- Carries an encoder's magnet on the rear end of a motor shaft. The motor's commutation relies on the magnet's angle, so it must never slip.
- Datum: the shoulder where the shaft's 6.04 mm tail begins. The tail is ground steel, 4 mm long.
- A brake hub, 9 mm bore and 16 mm outside, ends at the datum and should not wander off the shaft.
- Magnet: 6 mm across, 1.5 mm thick, magnetised across its diameter and glued in last. Its outer face belongs 4 mm from a circuit board that stands 11 mm behind the datum.
- The steel brake round it has a 30 mm bore.
- Up to 2,992 rpm and about 80 °C.
- Quantity: 500 a year.

Steel round the magnet would draw its field away from the sensor, so the holder is brass, turned from bar and bored from each end.

The board's place fixes the length: 11 − 4 = 7 mm. The magnet lies flush in a 6.05 mm pocket, 1.5 mm deep, on a small ledge.

The shaft end has a 6 mm bore, so the fit is 0.04 mm tight. Warm brass grows more than steel and loses about 0.003 mm of that at 80 °C. The rest must also cover the scatter of a turned bore, which a light 0.02 mm press would not. A 3 mm wall, from the 12 mm outside diameter, keeps the grip firm.

That diameter is also wider than the brake hub's 9 mm bore, so the holder's end keeps the hub on the shaft.

The two bores meet through a 5 mm hole. Air escapes there as the holder is pressed on, before the magnet closes it.

CAD program (CadQuery, mm):

```python
"""Magnet holder."""

import cadquery as cq

GLUE = 0.05
EDGE = 0.3
LEAD = 0.5
END_GAP = 0.2  # beyond the shaft's tail, so that the holder seats on the shoulder first
TAIL = (6, 4)
HOLDER_D, HOLDER_L, HOLDER_VENT, SENSOR_MAGNET = 12, 7, 5, (6, 1.5)

holder = (
    cq.Workplane("XY")
    .circle(HOLDER_D / 2)
    .extrude(HOLDER_L)
    .faces("<Z").edges().chamfer(EDGE)
    .faces(">Z").edges().chamfer(LEAD)
    .faces(">Z").workplane()
    .cboreHole(HOLDER_VENT, SENSOR_MAGNET[0] + GLUE, SENSOR_MAGNET[1])
    .faces("<Z").workplane()
    .hole(TAIL[0], TAIL[1] + END_GAP)
    .faces("<Z").edges(cq.selectors.RadiusNthSelector(0)).chamfer(EDGE)
    .faces(">Z").edges(cq.selectors.RadiusNthSelector(0)).chamfer(EDGE)
)

result = holder
```
